Porcelain can't hold a working thread. Each post insulator of a 12 kV breaker therefore needs a threaded anchor in its foot, by which it is bolted to the frame. Heights run from the frame's face into the post.

- Porcelain begins at 1; a soft pad fills that gap.
- Socket: 40 across, its floor at 45. Cement fills the space round the anchor and needs 2 to 4 mm everywhere.
- Frame: plate 4.76 thick with a hole of 22. An M20 bolt comes through it and reaches 23 beyond the frame's face.
- Worst load on a post: 2,900 N of pull, and 138 N m of bending at the foot in a short circuit.
- The post must not turn or creep out when the bolt is tightened.
- Indoors, down to -5 °C.
- 6,000 a year.

I turn this anchor from free-cutting steel bar, since it is a round piece with a deep thread and 6,000 are wanted. It is zinc plated.

At 34 across and 42 long it leaves 3 of cement round it and under it. Knurling stops it turning, and a groove 6 wide and 1 deep near the inner end keys it against pulling out. The model doesn't show the knurl, so the drawing must call for it: pitch 1.6, along the 34 diameter. In the groove the cement is 3 + 1 = 4 thick, the most that it may be; a groove 1.5 deep would make it 4.5, which is 0.5 too much. The pull alone is small: 2,900 N over π × 34 × 41 = 4,400 mm² is 0.7 MPa in the cement. The bending weighs more: it presses the cement at the ends of the anchor with 6 × 138,000 / (34 × 41²) = 14.5 MPa. Portland cement mortar bears some 40 MPa in compression, so that holds too.

The mouth lies in the plane of the frame's face, 1 proud of the porcelain. The bolt therefore clamps steel on steel, and the porcelain isn't squeezed by it.

The M20 thread is 28 deep for a bolt that enters 23. The drilled hole ends about 4 short of the far end, so no cement gets into the thread.

The model, in FreeCAD:

```python
"""Foot insert."""

import FreeCAD as App
import Part
from FreeCAD import Vector

PITCHES = {3: 0.5, 4: 0.7, 5: 0.8, 6: 1, 8: 1.25, 10: 1.5, 12: 1.75, 16: 2, 20: 2.5}  # ISO 261, coarse
TAP_DRILL = {3: 2.5, 4: 3.3, 5: 4.2, 6: 5, 8: 6.8, 10: 8.5, 12: 10.2, 16: 14, 20: 17.5}
POINT, TAP_RUN_OUT = 0.3, 2  # a drill's point, in diameters; the plain hole under a blind thread, in pitches
FOOT_INSERT = (20, 34, 42, 28)
INSERT_GROOVE = (6, 1)  # wide, deep; it lies its own width from the blind end


def tapped_hole(d, deep):
    """A blind thread from z = 0 upward, with the tap drill's run-out and point."""
    core, floor = TAP_DRILL[d], deep + TAP_RUN_OUT * PITCHES[d]
    thread = Part.makeCylinder(d / 2, deep)
    drill = Part.makeCylinder(core / 2, floor)
    point = Part.makeCone(core / 2, 0, POINT * core, Vector(0, 0, floor))
    return thread.multiFuse([drill, point]).removeSplitter()


def insert_blank(sizes):
    """Grooved, so that cement keys into it; the knurl isn't modelled. The mouth lies on z = 0."""
    (_, d, length, _), (wide, deep) = sizes, INSERT_GROOVE
    body = Part.makeCylinder(d / 2, length)
    rim = [e for e in body.Edges if isinstance(e.Curve, Part.Circle) and abs(e.Curve.Center.z - length) < 0.005]
    body = body.makeChamfer(deep, rim)

    base = Vector(0, 0, length - 2 * wide)
    groove = Part.makeCylinder(d / 2 + 1, wide, base).cut(Part.makeCylinder(d / 2 - deep, wide, base))
    return body.cut(groove)


sizes = FOOT_INSERT

part = insert_blank(sizes).cut(tapped_hole(sizes[0], sizes[3]))

result = part.removeSplitter()
Part.show(result)
```
